Children should see the spinning weight of their drawing robot but never touch it. The guard stands on a flat plate, with its datum on the plate's top midway between two possible shaft positions at y ±8.75; about either shaft the weight sweeps a 17.3 mm radius between 16 and 22.5 mm up, above a tower 24 x 36.4 mm and 13.3 mm high. Two 2.3 mm tapping screws with 4.4 mm heads enter the plate at x ±27.3, 11 mm posts stand at (±21.3, -32.6), a slot 38 mm long in x and 3 mm wide goes through the plate at (0, 26.8), and the 120 g robot may fall from a 750 mm table; 100,000 are needed a year.

It has to be clear and survive a fall, which rules out brittle polystyrene. It is moulded in polycarbonate in a polished tool.

The plan is an oval about both shaft positions, so one guard serves either. Its outer radius is 21.3 mm at the foot and its wall 1.2 mm. The sides lean in by 2.5°, which lets the polished faces leave the tool without scuffing. At the weight's height that still leaves about 1.9 mm beside it, and the 26 mm height leaves 2.3 mm above. The crown is rounded by 4.5 mm, since a sharp corner would crack first.

A narrow flange, 1.2 mm thick like the wall, closes the foot on the plate and stays clear of the posts. Only the plate's slot runs on beneath it, and at 3 mm wide that is too narrow for a child's finger. It runs out into two ears with 2.6 mm screw holes, blended into the flange with 3 mm radii. The outer corner between the wall and the flange has a 0.5 mm radius all round, since polycarbonate would crack from a sharp notch there when a knock bends the ears.

The part in build123d (millimetres):

```python
"""Dome."""

from build123d import *

EDGE = 0.3
SEAT_PITCH = 17.5
SCREW_HOLE = 2.6
DOME_R = 21.3
DOME_H = 26
DOME_WALL = 1.2
DOME_DRAFT = 2.5
DOME_CROWN_R = 4.5
DOME_FLANGE_R = 23.5
DOME_EAR_R = 3.3
DOME_BLEND_R = 0.5
DOME_SCREW_X = 27.3
ON_BASE = (Align.CENTER, Align.CENTER, Align.MIN)


def dome_form(inset):
    with BuildPart(mode=Mode.PRIVATE) as form:
        with BuildSketch():
            SlotCenterToCenter(SEAT_PITCH, 2 * (DOME_R - inset), rotation=90)
        extrude(amount=DOME_H - inset, taper=DOME_DRAFT)
        fillet(edges().group_by(Axis.Z)[-1], DOME_CROWN_R - inset)
    return form.part


with BuildPart() as dome:
    with BuildSketch():
        SlotCenterToCenter(SEAT_PITCH, 2 * DOME_FLANGE_R, rotation=90)
        SlotCenterToCenter(2 * DOME_SCREW_X, 2 * DOME_EAR_R)
        fillet([v for v in vertices() if abs(abs(v.X) - DOME_FLANGE_R) < 0.1 and abs(v.Y) < DOME_EAR_R + 0.1], 3)
    extrude(amount=DOME_WALL)
    fillet(edges().group_by(Axis.Z)[-1], EDGE)
    add(dome_form(0))
    # The wall runs out into the flange's top in a radius, so that no notch lies where the ears bend
    fillet(faces().filter_by(Axis.Z).sort_by(Axis.Z)[-2].inner_wires()[0].edges(), DOME_BLEND_R)
    add(dome_form(DOME_WALL), mode=Mode.SUBTRACT)
    with GridLocations(2 * DOME_SCREW_X, 1, 2, 1):
        Cylinder(SCREW_HOLE / 2, DOME_WALL, align=ON_BASE, mode=Mode.SUBTRACT)

result = dome.part
```
